Magnet body of a spring-closed 24 V brake in a servo motor. Datum: its front pole face, on the axis; plus is rearward.

- Armature: steel ring, 50.8 mm outside, 16 mm bore, 0.1 mm ahead when new, 0.2 mm when worn.
- Six springs push it away: 4 mm outside, 34 N each at 13.1 mm length.
- Three spacers, 4 mm across, stand on the pole face on a 45.4 mm circle at 30°, 150° and 270°. M2 screws through them reach 3.4 mm into the body.
- Coil on its bobbin: 26.2 mm bore, 39.4 mm outside, 14.2 mm long; leads leave forward at 90°.
- Housing: bore 51.2 mm, floor at 18.2 mm. Three M3 screws come through the floor on a 44 mm circle at the spacers' angles and reach 5.1 mm into the body.
- Bearing behind: outer ring 28 mm across, front face at 21.4 mm, to be clamped. Its inner ring, 17.1 mm across, turns.
- A 14.4 mm shaft passes through.
- About 110 °C; 20,000 a year.

The body has to carry flux and also hold a bearing. Mild steel S235 does both. It is turned from bar, its pockets are milled, and the pole face is ground because the gap is only 0.1 mm. Zinc plating stops rust.

The coil's ring pocket, 26 to 39.6 mm across and 14.5 mm deep, leaves an inner pole of 342 mm² round a 15.5 mm bore. The springs sit in 4.3 mm pockets, 13 mm deep, on the spacers' circle and between them. That leaves only about 0.7 mm of steel on either side of each pocket, the price of the 51.1 mm outside.

At the rear a nose of 27.6 mm presses on the bearing's outer ring. The main body ends at 18 mm, 0.2 mm short of the housing's floor, so the three M3 screws load the bearing and not the floor. The nose is relieved by 0.6 mm inside 24.5 mm, clear of the inner ring. A 6 mm channel at the top lets the leads out.

The model, in build123d:

```python
"""Brake magnet body.

Its origin is the front pole face, on the axis, and z runs rearward. A station (..._AT) is a
distance behind the motor's mounting face, which lies 93 mm ahead of the pole face.
"""

import math
from build123d import *

PITCH = {2: 0.4, 2.5: 0.45, 3: 0.5, 4: 0.7}  # ISO metric coarse
REAR_BEARING_AT = 114.4
HOUSING_BORE, HOUSING_FLOOR_AT = 51.2, 111.2
POT_D, POT_L, POT_BORE, POT_NIP = HOUSING_BORE - 0.1, 18, 15.5, 0.2  # it stands off the housing's floor, so that its nose clamps the bearing
POT_AT = HOUSING_FLOOR_AT - POT_NIP - POT_L
NOSE_D, NOSE_END, NOSE_RELIEF_D, NOSE_RELIEF = 27.6, REAR_BEARING_AT - POT_AT, 24.5, 0.6
COIL_POCKET_R, COIL_POCKET_DEEP, LEAD_SLOT_W = (13, 19.8), 14.5, 5.2
CHANNEL_W, CHANNEL_Y, CHANNEL_R = 6, 21.2, 2.6  # way for the leads along the top
BRAKE_CIRCLE = 45.4
BRAKE_MOUNT_CIRCLE = 44
FIRST_POST = 30
SPRINGS = 6
SPRING_POCKET_D, SPRING_POCKET_DEEP = 4.3, 13


def polar(radius, angle):
    return radius * math.cos(math.radians(angle)), radius * math.sin(math.radians(angle))


def half_section(*points):
    """The section of a turned shape from (radius, z) points."""
    with BuildSketch(Plane.XZ) as section:
        Polygon(*points, align=None)
    return section.sketch


def drill_depth(size, thread):
    """Full-diameter depth of the tap drill under a blind thread."""
    return thread + 2 * PITCH[size]


def drilled_hole(size, deep):
    """A blind hole from z = 0 toward -z, with the drill's point."""
    with BuildPart() as hole:
        revolve(half_section((0, 0), (size / 2, 0), (size / 2, -deep), (0, -deep - 0.3 * size)), Axis.Z)
    return hole.part


def tapped_hole(size, thread):
    with BuildPart() as hole:
        add(drilled_hole(size - PITCH[size], drill_depth(size, thread)))
        Cylinder(size / 2, thread, align=(Align.CENTER, Align.CENTER, Align.MAX))
    return hole.part


def facing_front(x, y, z):
    return Location((x, y, z), (180, 0, 0))


POST_ANGLES = [FIRST_POST + 120 * k for k in range(3)]
PLATE_THREAD = 4.4
MOUNT_THREAD = 6


def brake_outline(diameter, bore):
    """A ring of the brake, with the channel for the leads at its top."""
    with BuildSketch() as outline:
        Circle(diameter / 2)
        Circle(bore / 2, mode=Mode.SUBTRACT)
        with Locations((0, CHANNEL_Y + 5)):
            RectangleRounded(CHANNEL_W, 10, CHANNEL_R, mode=Mode.SUBTRACT)
    return outline.sketch


def coil_pocket():
    with BuildSketch() as pocket:
        Circle(COIL_POCKET_R[1])
        Rectangle(LEAD_SLOT_W, POT_D / 2, align=(Align.CENTER, Align.MIN))
        Circle(COIL_POCKET_R[0], mode=Mode.SUBTRACT)
    return pocket.sketch


bore, nose, relief = POT_BORE / 2, NOSE_D / 2, NOSE_RELIEF_D / 2
with BuildPart() as pot:
    extrude(brake_outline(POT_D, POT_BORE), POT_L)
    revolve(half_section((bore, POT_L), (nose, POT_L), (nose, NOSE_END - 0.3), (nose - 0.3, NOSE_END), (relief, NOSE_END),
                         (relief, NOSE_END - NOSE_RELIEF), (bore, NOSE_END - NOSE_RELIEF)), Axis.Z)
    extrude(coil_pocket(), COIL_POCKET_DEEP, mode=Mode.SUBTRACT)
    with BuildSketch():
        with PolarLocations(BRAKE_CIRCLE / 2, SPRINGS):
            Circle(SPRING_POCKET_D / 2)
    extrude(amount=SPRING_POCKET_DEEP, mode=Mode.SUBTRACT)
    with Locations(*[facing_front(*polar(BRAKE_CIRCLE / 2, a), 0) for a in POST_ANGLES]):
        add(tapped_hole(2, PLATE_THREAD), mode=Mode.SUBTRACT)
    with Locations(*[(*polar(BRAKE_MOUNT_CIRCLE / 2, a), POT_L) for a in POST_ANGLES]):
        add(tapped_hole(3, MOUNT_THREAD), mode=Mode.SUBTRACT)

result = pot.part
```
